When a gantry's bridge overruns, this piece meets the rubber buffers inside the beam and passes the blow to the belt holder above. Heights count from the pulley axis, lengths from the carriage's middle.

The buffers are 22 mm across, centred at +2. Contact must come 88 mm from the middle at one end and 134 mm at the other. The beam's trough has a 15 mm radius about +2. Belt clamps run above, with soles at +12. The way up is a 10 mm slot.

In the holder is a socket 9 mm wide with its roof at +53. Two 6 mm dowels cross it at ±18 and one M5 screw at 0, all at height 47.5. The dowels alone set the height and the place lengthwise; the screw draws the piece against a socket wall 4 mm from the slot's middle. Belt anchors stand from ±30 outward, move 4 mm inward, and each needs an M4 thread to pull against at height 40.

The blow is 4.5 kN. The gantry's two beams take it opposite ways round, so either way should fit. The 134 mm end belongs where the rail stops 48 mm short of the beam's end. 160 a year.

It has to be a bar in the trough with a post through the slot. Milled in one piece from 6061-T6, it has no joint in the load path.

The bar is 222 mm long and 20 x 20 mm, from -8.2 to +11.8. That leaves about 1 mm above the trough and 0.2 mm under the clamps, and puts its centre almost on the buffer's.

The post is 8 mm thick and 50 mm long, so the anchors stop 1 mm short of it. It ends 0.2 mm under the roof, which leaves its height to the dowels. At their line it sees 4.5 kN x 45.5 mm = 205 Nm, about 100 MPa with the holes taken off. The alloy yields near 270 MPa.

One dowel has a round hole, the other a slot 0.4 mm longer, so their pitch need not match. Lead-ins on both faces let it go in either way round. Nothing stops it going in the wrong way for its beam, and then the ball blocks would run 43 mm past the rail's short end before the buffer is fully pressed. So check that the long arm points to that end before the beam is closed.

The part in build123d (millimetres):

```python
"""Base striker."""

import math
from build123d import *

BASE_LENGTH = 1000
M3, M4, M5, M6 = 3, 4, 5, 6
CORE = {M3: 2.5, M4: 3.3, M5: 4.2, M6: 5}
RUN_OUT = 2.5
POINT_ANGLE = 140
LEAD_IN = 0.5
TROUGH_R = 15
SLIDE_GAP = 1
RAIL_GAP = 2
BASE_RAIL = 950
GUIDE_BODY = 48
GUIDE_CAP = 8
GUIDE_SEAL = 2.5
GUIDE_AT = 57.5
GUIDE_REACH = GUIDE_AT + GUIDE_BODY / 2 + GUIDE_CAP + GUIDE_SEAL
PULLEY_D = 37
BELT_IN = PULLEY_D / 2
BUFFER_L = 19
BUFFER_STROKE = 10
BUFFER_Z = 2
RAIL_SPARE = 3
OVERRUN = RAIL_GAP + RAIL_SPARE + BUFFER_STROKE + GUIDE_REACH
REAR_EXTRA = BASE_LENGTH - BASE_RAIL - 2 * RAIL_GAP
STRIKER_ARM, STRIKER_W, STRIKER_RAMP, STRIKER_GAP = OVERRUN - BUFFER_L, 20, 1, 0.2
POST_L, POST_DOWELS, POST_GAP = 50, (-18, 18), 0.2
DOWEL_D = 6
DOWEL_SLOT_W, DOWEL_FLOAT = DOWEL_D + 0.02, 0.4  # one dowel lies in a slot that points at the other
LOCK_Z = 47.5
BLADE_T = 8
BLADE_TOP = 53
POST_TOP = BLADE_TOP - POST_GAP  # clear of the socket's roof, so that the dowels alone set the striker's height
TENSION_Z, TENSION_THREAD = 40, 17
CLAMP_T = 6.5
CLAMP_SOLE = BELT_IN - CLAMP_T
STRIKER_TOP = CLAMP_SOLE - STRIKER_GAP
STRIKER_SOLE = round(BUFFER_Z - math.sqrt(TROUGH_R**2 - (STRIKER_W / 2) ** 2) + SLIDE_GAP, 1)
ABOVE = (Align.CENTER, Align.CENTER, Align.MIN)
X = Vector(1, 0, 0)
Y = Vector(0, 1, 0)


def facing(normal, points):
    """Places on a face, their Z along its outward normal."""
    return [Plane(point, z_dir=normal).location for point in points]


def window(a0, a1, b0, b1, mode=Mode.SUBTRACT):
    """A rectangle between its edges, in the open sketch."""
    with Locations(((a0 + a1) / 2, (b0 + b1) / 2)):
        Rectangle(abs(a1 - a0), abs(b1 - b0), mode=mode)


def cone_height(d, angle=POINT_ANGLE):
    return d / 2 / math.tan(math.radians(angle / 2))


def turned(outline):
    """A solid of revolution about Z from (radius, z) corners."""
    with BuildPart(mode=Mode.PRIVATE) as solid:
        with BuildSketch(Plane.XZ):
            Polygon(*outline, align=None)
        revolve(axis=Axis.Z)
    return solid.part


def tapped(d, depth):
    """The room of a blind tapped hole: thread, run-out and drill point."""
    r, floor = CORE[d] / 2, -depth - RUN_OUT
    return turned([(0, 0), (0, floor - cone_height(CORE[d])), (r, floor), (r, -depth), (d / 2, -depth), (d / 2, 0)])


def dowel_slot(depth, lead_in):
    """The room of a dowel's slot along X, with its lead-in."""
    with BuildPart(mode=Mode.PRIVATE) as solid:
        with BuildSketch():
            SlotCenterToCenter(DOWEL_FLOAT, DOWEL_SLOT_W + 2 * lead_in)
        extrude(amount=-lead_in, taper=45)
        extrude(solid.faces().sort_by(Axis.Z)[0], amount=depth - lead_in)
    return solid.part


extra = REAR_EXTRA

tension_hole, slot = tapped(M4, TENSION_THREAD), dowel_slot(BLADE_T / 2, LEAD_IN)
slot_at, hole_at = POST_DOWELS
with BuildPart() as piece:
    with BuildSketch(Plane.XZ) as bar:
        window(-STRIKER_ARM, STRIKER_ARM + extra, STRIKER_SOLE, STRIKER_TOP, Mode.ADD)
        chamfer(bar.vertices().group_by(Axis.Y)[-1], STRIKER_RAMP)
    extrude(amount=STRIKER_W / 2, both=True)
    with Locations((0, 0, STRIKER_TOP)):
        Box(POST_L, BLADE_T, POST_TOP - STRIKER_TOP, align=ABOVE)
    chamfer(piece.edges().group_by(Axis.Z)[-1], LEAD_IN)
    for s in (-1, 1):
        with Locations(facing(s * X, [(s * POST_L / 2, 0, TENSION_Z)])):
            add(tension_hole, mode=Mode.SUBTRACT)
    with Locations(facing(Y, [(0, BLADE_T / 2, LOCK_Z)])):
        Hole(M5 / 2)
    # It goes in either way round, so the dowels have a lead-in on both faces
    for s in (-1, 1):
        with Locations(facing(s * Y, [(hole_at, s * BLADE_T / 2, LOCK_Z)])):
            CounterSinkHole(DOWEL_D / 2, DOWEL_D / 2 + LEAD_IN, BLADE_T / 2, 90)
        with Locations(Plane((slot_at, s * BLADE_T / 2, LOCK_Z), x_dir=X, z_dir=s * Y)):
            add(slot, mode=Mode.SUBTRACT)

result = piece.part
```
